The hand lever of an air valve swings in this bush, which also stops it at both ends. Heights count from the housing's flat top.
- Housing: 14 mm socket, 9 mm deep, for a press fit; a 3.5 mm cross hole 3 mm down.
- Pivot pin: 3 mm m6, 20 mm long, pressed through the bush on that hole's line.
- Steel lever: 8 mm diameter up to 4 mm above the pin, then tapering to 5.6 mm at 18 mm above it. It swings in one plane, 18.8° each way, and must be guided sideways.
- A cap nut, M18 x 1, threaded from 3.5 mm up, tightens on the bush's top at 8.5 mm or on a 4 mm panel.
- Abuse load: 200 N on the lever, 62 mm above the pin, against the stop.
- Greased, dusty surroundings. Yearly need: 3,000.

Guide, stop and thread all sit round one lever, so one turned piece does all three. Brass turns and threads cleanly; nickel plating protects it.

The slot is 8.1 mm wide, leaving the lever 0.1 mm of side play. It is 10.6 mm long up to 0.4 mm above the housing, then its ends slope outwards to 14.6 mm at the top. At 18.8° the lever's taper lies flat along this slope instead of hitting an edge. A 200 N push makes roughly 200 × 62 / 13 = 950 N if it all lands at the mouth, so that rim needs a load test.

The spigot is 14.03 mm by 7 mm, pressed in until the 15.5 mm neck seats on the housing. The pin holes are reamed in line to 2.98 mm, so both cheeks grip the pin, and its ends reach 3 mm into the housing on each side. The thread runs from 3 to 8.5 mm, enough for the nut with or without a panel.

The model, in CadQuery:

```python
"""Pivot bush."""

import math
import cadquery as cq

HEIGHT = 25
EDGE = 0.3
HOUSING_RISE = 1
HOUSING_TOP = HEIGHT / 2 + HOUSING_RISE
PIVOT_Z = 10.5
PIN_SEAT = 2.98
SOCKET_D = 14
STROKE = 4
LEVER_D = 8
ARM = 12.4
STEM_D = 5.4
STEM_TOP = -7.5
HUB = 4
SLIM_D, SLIM_FROM, SLIM_TO, SHANK_FROM = 5.6, 18, 20, 24  # clears the cap nut at full swing
SHANK = [(STEM_D / 2, STEM_TOP), (LEVER_D / 2, -HUB), (LEVER_D / 2, HUB), (SLIM_D / 2, SLIM_FROM), (SLIM_D / 2, SLIM_TO), (LEVER_D / 2, SHANK_FROM)]
SWING = math.asin(STROKE / ARM)
SPIGOT_D, SPIGOT_L, NECK_D = SOCKET_D + 0.03, 7, 15.5  # pressed in until the neck seats on the housing
NECK_M, NECK_PITCH, THREAD_FROM, BUSH_TOP = 18, 1, 3, 8.5  # M18 x 1 for the cap nut
SLOT_W, SLOT_L = LEVER_D + 0.1, 10.6
PIN_Z = PIVOT_Z - HOUSING_TOP
HUB_AT_STOP, SLIM_AT_STOP = (
    cq.Vector(
        x * math.cos(SWING) + y * math.sin(SWING),
        y * math.cos(SWING) - x * math.sin(SWING) + PIN_Z,
    )
    for x, y in SHANK[2:4]
)
STOP_SLOPE = (SLIM_AT_STOP.x - HUB_AT_STOP.x) / (SLIM_AT_STOP.y - HUB_AT_STOP.y)  # the lever's taper lies flat on the stop
STOP_FROM = HUB_AT_STOP.y + (SLOT_L / 2 - HUB_AT_STOP.x) / STOP_SLOPE
SLOT_MOUTH = SLOT_L + 2 * STOP_SLOPE * (BUSH_TOP - STOP_FROM)

thread = (
    cq.Workplane("XY", origin=(0, 0, THREAD_FROM))
    .circle(NECK_M / 2)
    .extrude(BUSH_TOP - THREAD_FROM)
    .faces("|Z")
    .edges()
    .chamfer(NECK_PITCH / 2)
)
neck = cq.Workplane("XY").circle(NECK_D / 2).extrude(THREAD_FROM)
spigot = (
    cq.Workplane("XY")
    .circle(SPIGOT_D / 2)
    .extrude(-SPIGOT_L)
    .faces("<Z")
    .edges()
    .chamfer(EDGE)
)
slot = (
    cq.Workplane("XY", origin=(0, 0, -SPIGOT_L))
    .slot2D(SLOT_L, SLOT_W)
    .workplane(offset=STOP_FROM + SPIGOT_L)
    .slot2D(SLOT_L, SLOT_W)
    .workplane(offset=BUSH_TOP - STOP_FROM)
    .slot2D(SLOT_MOUTH, SLOT_W)
    .loft(ruled=True, combine=False)
)
pin_hole = (
    cq.Workplane("XZ", origin=(0, 0, PIN_Z))
    .circle(PIN_SEAT / 2)
    .extrude(SPIGOT_D, both=True)
)

result = thread.union(neck).union(spigot).cut(slot).cut(pin_hole)
```
